This double gear forms the middle of a small toy gearbox. Two alike run in series on fixed 2 mm steel pins.

- Both mesh at module 0.5 and 20°. The wheel of the first takes an 8-tooth acetal pinion, 10 mm away, for 4:1. Its pinion drives the wheel of the second, 10.5 mm away, for 3.2:1. The second's pinion drives a 30-tooth acetal gear, 10 mm away, for 3:1.
- Heights above each pin's seat: the cover is at 6.1 mm. On the first pin, the motor's pinion spans 2.9 to 6.7 and the next wheel 0.3 to 2.3. On the second, the driving pinion spans 3.7 to 7.5 and the output gear 0.5 to 3.5.
- Nothing may reach beyond 8.8 mm from the pin.
- The first turns at 2,000 rpm. The worst tooth load is 11.6 N at the output gear, for half a second.
- 200,000 a year.

The ratios and centre distances lead to 32 teeth on the wheel and 10 on the pinion, and one piece then serves both pins. I mould it in PA6, which runs against acetal at both ends of the train. The mesh between the two clusters is PA6 on PA6, and its wear must be tested.

Ten teeth would be weak at the root, so the pinion's profile is shifted out by a quarter module and the wheel's in by the same. The pinion's root is 0.72 mm thick. At 11.6 N on the tip, over 3 mm of width, it sees 6 × 11.6 × 1.13/(3 × 0.72²) = 51 MPa, acceptable only for a short stall.

The pinion is 3.8 mm wide and the wheel 2 mm, 5.8 mm in all, which leaves 0.3 mm of end play. The 2.15 mm bore turns freely on its pin.

CAD program (build123d, mm):

```python
"""Cluster gear."""

import math
from functools import cache
from build123d import *

SHAFT_D = 2
SHAFT_PLAY = 0.15
MODULE, SHIFT, BACKLASH = 0.5, 0.25, 0.05
MOTOR_TEETH, WHEEL_TEETH, PINION_TEETH, OUTPUT_TEETH = 8, 32, 10, 30
ADDENDA = {MOTOR_TEETH: 0.95, PINION_TEETH: 1, WHEEL_TEETH: 1.1, OUTPUT_TEETH: 1.1}  # in modules: the contact ratio is 1.1 or more with all play taken up
PINION_WIDTH = 3.8
GEAR_WIDTH = 2
PLANES = {"x": (Plane.YZ, 1), "y": (Plane.XZ, -1), "z": (Plane.XY, 1)}


def cut(*shapes):
    add(shapes, mode=Mode.SUBTRACT)


def tan(degrees):
    return math.tan(math.radians(degrees))


def polar(r, degrees):
    return r * math.cos(math.radians(degrees)), r * math.sin(math.radians(degrees))


def outline(points, r=0):
    """A sketch through corners (u, v), or (u, v, radius)."""
    with BuildSketch() as sketch:
        Polygon(*[p[:2] for p in points], align=None)
        for p in points:
            if radius := p[2] if len(p) > 2 else r:
                fillet(sketch.vertices().sort_by_distance((*p[:2], 0))[0], radius)
    return sketch.sketch


def turned(profile, axis="z", at=(0, 0)):
    """A profile of corners (radius, height) or (radius, height, fillet), revolved about an axis through at."""
    plane, sign = PLANES[axis]
    with BuildPart() as part:
        revolve(Plane.XZ * outline([(p[0], sign * p[1], *p[2:]) for p in profile]), Axis.Z)
    return part.part.moved(plane.location * Pos(*at))


def involute(teeth, module, shift, addendum):
    """A tooth's flank from root to tip, as (radius, half its width in degrees)."""
    pitch = teeth * module / 2
    base, root, tip = pitch * math.cos(math.radians(20)), pitch - module * (1.25 - shift), pitch + module * (addendum + shift)
    roll = lambda r: math.sqrt(max(r / base, 1) ** 2 - 1) - math.acos(min(base / r, 1))
    width = (module * (math.pi / 2 + 2 * shift * tan(20)) - BACKLASH) / (2 * pitch) + roll(pitch)
    start = max(root, base)
    return [(r, math.degrees(width - roll(r))) for r in [root] * (root < base) + [start, (start + tip) / 2, tip]]


def spur(teeth):
    """Involute teeth; the pinions are shifted out and the wheels in."""
    flank = involute(teeth, MODULE, SHIFT if teeth < 17 else -SHIFT, ADDENDA[teeth])
    with BuildSketch() as sketch:
        with BuildLine():
            for k in range(teeth):
                up, down, onward = ([polar(r, 360 * j / teeth + way * a) for r, a in flank] for j, way in ((k, -1), (k, 1), (k + 1, -1)))
                for line in (up, down):
                    ThreePointArc(*line[-3:])
                    if len(line) > 3:
                        Line(*line[:2])
                Line(up[-1], down[-1])
                Line(down[0], onward[0])
        make_face()
    return sketch.sketch


def bore(d, start, end, lead=0.2, angle=0):
    """A shaft's bore with a lead-in at its start; it narrows from there by the draft angle."""
    return turned([(0, start), (d / 2 + lead, start), (d / 2, start + math.copysign(0.3, end - start)), (d / 2 - (abs(end - start) - 0.3) * tan(angle), end), (0, end)])


@cache
def make_cluster_gear():
    with BuildPart() as gear:
        extrude(spur(PINION_TEETH), PINION_WIDTH)
        extrude(Plane.XY.offset(PINION_WIDTH) * spur(WHEEL_TEETH), GEAR_WIDTH)
        cut(bore(SHAFT_D + SHAFT_PLAY, PINION_WIDTH + GEAR_WIDTH, 0))
    return gear.part


result = make_cluster_gear()
```
